Our round test platter has a flat cut on one side and a fence on the other, so it is light towards the flat. When its axis lies level, 6 N m is missing. Design a weight that puts this back to within 0.3 N m.

It goes on the platter's underside. With the platter's axis as origin and x towards the light side, there are M8 tapped holes, 13 mm deep, at (150, 120), (205, 0) and (150, -120). The cradle's top lies 26 mm below the underside, but beyond 240 mm radius it rises to within 8 mm. A shaft head of 98 mm radius fills the middle. The platter turns without end at 20°/s, so nothing may rub or work loose. Volume: one per table, 20 tables a year.

The room is a flat ring between 98 and 240 mm radius. Mass does most good far out, so I use a circular segment: a 233 mm radius, cut off straight at x = 120 mm. It stays inside the cradle's raised ends and clear of the shaft.

In steel, 15 mm thick, it is 3.7 kg with its centre 166 mm out: 3.7 × 9.81 × 0.166 = 6.0 N m, within the 0.3 allowed. Aluminium of the same size would give about 2. Below it, 11 mm stays free over the cradle.

Three countersunk M8 screws hold it, so no heads hang into the gap. The two sharp corners are rounded to 8 mm. Laser-cut S235 plate needs no die and repeats its outline closely enough for the balance. Its thickness counts too: rolled plate can be 1 mm over, which adds 0.4 N m and breaks the limit. So the plate is gauged before it is cut, and only 14.6 to 15.4 mm is used; that shifts the balance by less than 0.2 N m. It is countersunk in a jig and blackened.

The part in build123d (millimetres):

```python
"""Trim weight. z = 0 is its lower face, with the countersinks; the platter's underside is at z = 15."""

import math
from typing import NamedTuple
from build123d import *

CLEARANCE = {3: 3.4, 4: 4.5, 5: 5.5, 6: 6.6, 8: 9, 10: 11, 12: 13.5}
SUNK_HEAD = 2.24  # ISO 10642, times the thread
IN_FACE = (Align.CENTER, Align.CENTER, Align.MAX)


class Holes(NamedTuple):
    """Equal holes in one face, whose z points out of the metal."""
    face: Plane
    spots: list
    d: float
    depth: float
    kind: str = "drilled"  # or tapped, reamed
    through: bool = True
    pitch: float = 0
    head: float = 0  # width of a counterbore or countersink
    sunk: float = 0  # depth of a counterbore
    lead: float = 0  # chamfer of a counterbore's mouth


def countersunk(face, spots, m, depth):
    return Holes(face, spots, CLEARANCE[m], depth, head=SUNK_HEAD * m)


def below(z):
    return Plane((0, 0, z), (1, 0, 0), (0, 0, -1))


def pilot_depth(holes):
    """How deep the drill goes at full width: three pitches past a blind thread."""
    return holes.depth + (0 if holes.through else 3 * holes.pitch)


def pilot_width(holes):
    return round((holes.d - {"tapped": holes.pitch, "reamed": 0.2, "drilled": 0}[holes.kind]) * 20 + 0.01) / 20


def drill_point(d, angle=118):
    return d / 2 / math.tan(math.radians(angle / 2))


def drill(*patterns):
    """Cuts hole patterns in the part that is being built."""
    for holes in patterns:
        with Locations(holes.face), Locations(*holes.spots):
            Cylinder(holes.d / 2, holes.depth, align=IN_FACE, mode=Mode.SUBTRACT)
            if pilot_depth(holes) > holes.depth:
                Cylinder(pilot_width(holes) / 2, pilot_depth(holes), align=IN_FACE, mode=Mode.SUBTRACT)
            if not holes.through:
                with Locations((0, 0, -pilot_depth(holes))):
                    Cone(0, pilot_width(holes) / 2, drill_point(pilot_width(holes)), align=IN_FACE, mode=Mode.SUBTRACT)
            if holes.sunk:
                Cylinder(holes.head / 2, holes.sunk, align=IN_FACE, mode=Mode.SUBTRACT)
            elif holes.head:
                Cone(holes.d / 2, holes.head / 2, (holes.head - holes.d) / 2, align=IN_FACE, mode=Mode.SUBTRACT)
            if holes.lead:
                Cone(holes.head / 2, holes.head / 2 + holes.lead, holes.lead, align=IN_FACE, mode=Mode.SUBTRACT)


TRIM_R = 233
TRIM_X = 120
TRIM_T = 15
TRIM_BOLTS = [(150, -120), (205, 0), (150, 120)]
TRIM_HOLES = [countersunk(below(0), TRIM_BOLTS, 8, TRIM_T)]

with BuildPart() as weight:
    with BuildSketch() as outline:
        Circle(TRIM_R)
        with Locations((TRIM_X, 0)):
            Rectangle(2 * TRIM_R, 2 * TRIM_R, align=(Align.MAX, Align.CENTER), mode=Mode.SUBTRACT)
        fillet(outline.vertices().filter_by(lambda corner: corner.X < TRIM_X + 1), 8)
    extrude(amount=TRIM_T)
    drill(*TRIM_HOLES)

result = weight.part
```
